At the top of a robot's hollow mast, one plate must carry the M12 lifting eye for the whole 380 kg machine and hold up the upper sprocket of its lift chain. From the eye's axis, the mast's inner side faces lie 117 mm to the left and right, and are flat up to 110 mm ahead, where its rounded corners begin. The carriage trolley rises to just below the plate from 35 mm behind the axis, and its end buffer passes up beyond it from 60 mm behind. Two M8 screws, 32 and 58 mm ahead on the centre line, draw the sprocket up with 2 kN together and are turned from above. A signal tower stands 73 mm ahead and 70 mm to the left, on three M5 screws at 26 mm radius, with its cable through the middle. A flat cap lies directly on top. 200 a year.

Lifting the machine is the worst case: 380 x 9.81 = 3,730 N in the middle of a 234 mm span gives 3,730 x 0.234 / 4 = 218 N m. I use S235, 12 mm thick. On the centre line the eye's hole and two countersinks leave 86 mm of the 134 mm width, so 218,000 / (86 x 12² / 6) is 106 MPa, less than half of yield. Twelve millimetres also gives the M12 eye a full diameter of thread.

The outline is a laser-cut rectangle that fills the mast from side to side and is welded to both. It runs from 107 mm ahead of the eye, clear of the mast's rounded corners, to 27 mm behind it, clear of the trolley and its buffer.

The cap lies flat on the plate, so the two M8 chain screws are countersunk. The tower gets three M5 threads and a 20 mm cable hole. Threads and countersinks are cut after the laser.

The model, in CadQuery:

```python
"""Head plate. Its origin lies on the underside, 15 mm behind the eye's axis; -x is ahead and -y is left."""

import cadquery as cq

CLEAR = {3: 3.4, 4: 4.5, 5: 5.5, 6: 6.6, 8: 9, 10: 11, 12: 13.5, 20: 21}  # ISO 273 clearance holes
SUNK = 2.24  # ISO 10642 head, in thread diameters

PORT_D = 20
MAST_FRONT = -140
MAST_REAR = 110
MAST_HALF = 120
MAST_T = 3
MAST_X, MAST_IN = (MAST_FRONT + MAST_REAR) / 2, MAST_HALF - MAST_T
HEAD_PLATE_X = (-122, 12)
HEAD_PLATE_T = 12
TOWER_AT = (-88, -70)
TOWER_SCREW_R = 26
EYE_AT = (MAST_X, 0)
CHAIN_X = -60
TENSION_SCREWS = [(CHAIN_X - 13, 0), (CHAIN_X + 13, 0)]

plate = cq.Workplane("XY", origin=(HEAD_PLATE_X[0], 0, 0)).box(
    HEAD_PLATE_X[1] - HEAD_PLATE_X[0], 2 * MAST_IN, HEAD_PLATE_T, centered=(False, True, False)
)
plate = plate.faces(">Z").workplane(origin=(0, 0, 0)).pushPoints([EYE_AT]).hole(12)
plate = (
    plate.faces(">Z")
    .workplane(origin=(*TOWER_AT, 0))
    .hole(PORT_D)
    .polarArray(TOWER_SCREW_R, 0, 360, 3)
    .hole(5)
)

# For ISO 10642 screws whose heads lie flush with the plane.
plate = (
    plate.faces(">Z")
    .workplane(origin=(0, 0, 0))
    .pushPoints(TENSION_SCREWS)
    .cskHole(CLEAR[8], SUNK * 8, 90)
)

result = plate
```
